The customer's vacuum hose bolts to the back of a floor-cleaning crawler on a DN50 PN6 flange: 140 mm outside, four 14 mm holes on a 110 mm circle, set at 45 degrees to the vertical, and a 90 mm raised face. The flange is carried by a stainless pipe, 63 mm outside, which ends 4 mm short of the raised face. It sees under 3 kPa of vacuum, hose tugs, wet slurry and hands. We build 40 a year.

Most of this ring is set by the standard; what remains is how it joins the pipe. I bore it 63.3 mm, so that it slips over the 63 mm pipe and can be squared up before welding. With the pipe ending 4 mm below the raised face, the inner weld lies in that recess and the gasket face stays flat.

The ring is 16 mm thick, 2 mm of it the raised face, which gives the pipe 12 mm of seat. It is turned from 304 to match the pipe, and the four holes are drilled in a jig. The holes start 3 mm outside the raised face. The rim has chamfers of 1.5 and 1 mm, and tumbling takes off the remaining burrs.

The model, in build123d:

```python
"""Suction flange."""

import math
from build123d import *

STUB_D = 63
FLANGE_D, FLANGE_T, FLANGE_PCD, FLANGE_HOLE = 140, 16, 110, 14  # EN 1092-1 DN50 PN6


def polar(r, angle):
    return r * math.cos(math.radians(angle)), r * math.sin(math.radians(angle))


def ring_of(r, count, start=0):
    return [polar(r, start + 360 * k / count) for k in range(count)]


def half_section(points):
    """The sketch of a turned shape from its corners (diameter, z), or (diameter, z, chamfer)."""
    plain, corners = [Vector(p[0] / 2, p[1]) for p in points], []
    for k, p in enumerate(points):
        near = (plain[k - 1], plain[(k + 1) % len(points)])
        corners += [plain[k] + (q - plain[k]).normalized() * p[2] for q in near] if len(p) > 2 else [plain[k]]
    with BuildSketch(Plane.XZ) as section:
        Polygon(*corners, align=None)
    return section.sketch


def turned(*points):
    revolve(half_section(points), Axis.Z)


with BuildPart() as flange:
    turned((STUB_D + 0.3, 0, 0.5), (FLANGE_D, 0, 1.5), (FLANGE_D, FLANGE_T - 2, 1), (90, FLANGE_T - 2), (90, FLANGE_T), (STUB_D + 0.3, FLANGE_T, 0.5))
    with Locations(*ring_of(FLANGE_PCD / 2, 4, 45)):
        Hole(FLANGE_HOLE / 2)

result = flange.part
```
